A cassette cradle tilts 88° on this axle, which stays fixed in the yoke below it. The place is a load lock at 1e-5 mbar and 15 to 60 °C; 200,000 tilts, 150 axles a year.

All positions are along the axle from its middle. The yoke, of aluminium, holds it in a 14 mm bore from 35 to 121.5 on each side, and leaves it open between. An M5 set screw in the yoke bears on it at -20. Outside the yoke there is free space, 24 in diameter, as far as the cradle at 134.

The cradle turns on two ball bearings, bore 8, width 7, with their inner faces at ±143. Their inner rings are 12.5 outside and must be clamped to the axle, with nothing touching the shields.

The axle is pushed in from one side, through the cradle's 22 mm bearing bores. It must not creep sideways or turn. Each bearing may carry 350 N.

The bearings overhang the yoke by 25, so the axle is thick up to them and thin only inside. It is turned and then ground, from 17-4PH, which is strong and does not rust.

The body is 13.98 in diameter for the yoke's 14 bore. Each end steps to an 11 mm shoulder, 1 long, which meets only the bearing's inner ring, and then to an 8 mm journal. The journal is 5 long in a 7 wide bearing, so a countersunk M5 screw in the axle's end clamps the ring. The screw is drilled through, because the hole behind it is blind and would leak trapped air into the vacuum.

A groove just outside each end of the yoke takes a clip, and the two clips stop the axle from creeping. The grooves are 12 in diameter at the bottom and are the weakest place: 350 × 25 / 170 = 51 MPa, little for this steel.

At -20 a flat, 10 long and 1 deep, gives the set screw a seat, so the axle cannot turn. Any burr from the screw stays below the round and does not jam the axle when it is drawn out.

The model, in CadQuery:

```python
"""Tilt axle. Two clips locate it in the yoke and a set screw holds its flat; a screw at each end clamps an inner ring.

z = 0 at the end that lies at -148, so the axle's middle is at z = 148."""

import cadquery as cq

JACK_D = 6.35
CLAMP_D = 9.525
PITCH = {3: 0.5, 4: 0.7, 5: 0.8, 6: 1.0, JACK_D: 0.907, CLAMP_D: 1.588}
BEARING = {608: (8, 12.5, 22, 7), 698: (8, 11.5, 19, 6), 689: (9, 11.5, 17, 5), 63000: (10, 14.8, 26, 12)}  # bore, inner ring, outside, width
MAIN_BORE, _, _, MAIN_W = BEARING[608]
HEAD_CONE = 2  # a shaft ends so far inside the bearing that a countersunk screw holds
RING_SHOULDER_D, RING_NOSE = 11, 1  # touches only the inner ring of a 608 or 698
END_THREAD = 11  # M5 in the end of a journal
SLIP = 0.02  # comes off a shaft that slides into its bore
E_CLIP = (12, 23, 1.3)  # DIN 6799: groove, outside, thickness
EDGE = 0.5
YOKE_HIP = (121.5, -8)
YOKE_BOSS_X = (112, YOKE_HIP[0])
TILT_AXLE_D = 14
CLIP_PLAY = 0.1
AXLE_SCREW_X = -20
AXLE_FLAT = (10, 6)
TILT_BEARING_X = 143
CLIP_X = YOKE_BOSS_X[1] + CLIP_PLAY
TILT_AXLE_X = TILT_BEARING_X + MAIN_W - HEAD_CONE
CLIP_GROOVES = [(TILT_AXLE_X + s * (CLIP_X - 0.05), TILT_AXLE_X + s * (CLIP_X + E_CLIP[2])) for s in (-1, 1)]


def stepped(*steps, lead=0.3):
    """A turned piece: (diameter, length) from z = 0 up, with a lead-in at both ends."""
    corners, z = [], 0
    for d, length in steps:
        corners += [(d / 2, z), (d / 2, z + length)]
        z += length
    first, last = corners[0][0], corners[-1][0]
    points = [(0, 0), (first - lead, 0), (first, lead), *corners[1:-1], (last, z - lead), (last - lead, z), (0, z)]
    return cq.Workplane("XZ").polyline(points).close().revolve(360, (0, 0, 0), (0, 1, 0))


def tap_blind(body, face, size, depth):
    body = body.faces(face).workplane().hole(size, depth)
    return body.faces(face).workplane().hole(size - PITCH[size], depth + 3 * PITCH[size])


end = [(MAIN_BORE, MAIN_W - HEAD_CONE), (RING_SHOULDER_D, RING_NOSE)]
axle = stepped(*end, (TILT_AXLE_D - SLIP, 2 * (TILT_BEARING_X - RING_NOSE)), *end[::-1])
axle = axle.edges(cq.selectors.RadiusNthSelector(-1)).chamfer(EDGE)
for face in ("<Z", ">Z"):
    axle = tap_blind(axle, face, 5, END_THREAD)
for start, stop in CLIP_GROOVES:
    groove = cq.Workplane("XY", origin=(0, 0, start)).circle(TILT_AXLE_D).circle(E_CLIP[0] / 2).extrude(stop - start)
    axle = axle.cut(groove)
flat = cq.Workplane("XY", origin=(AXLE_FLAT[1], 0, TILT_AXLE_X + AXLE_SCREW_X)).box(
    TILT_AXLE_D, TILT_AXLE_D, AXLE_FLAT[0], centered=(False, True, True)
)

result = axle.cut(flat)
```
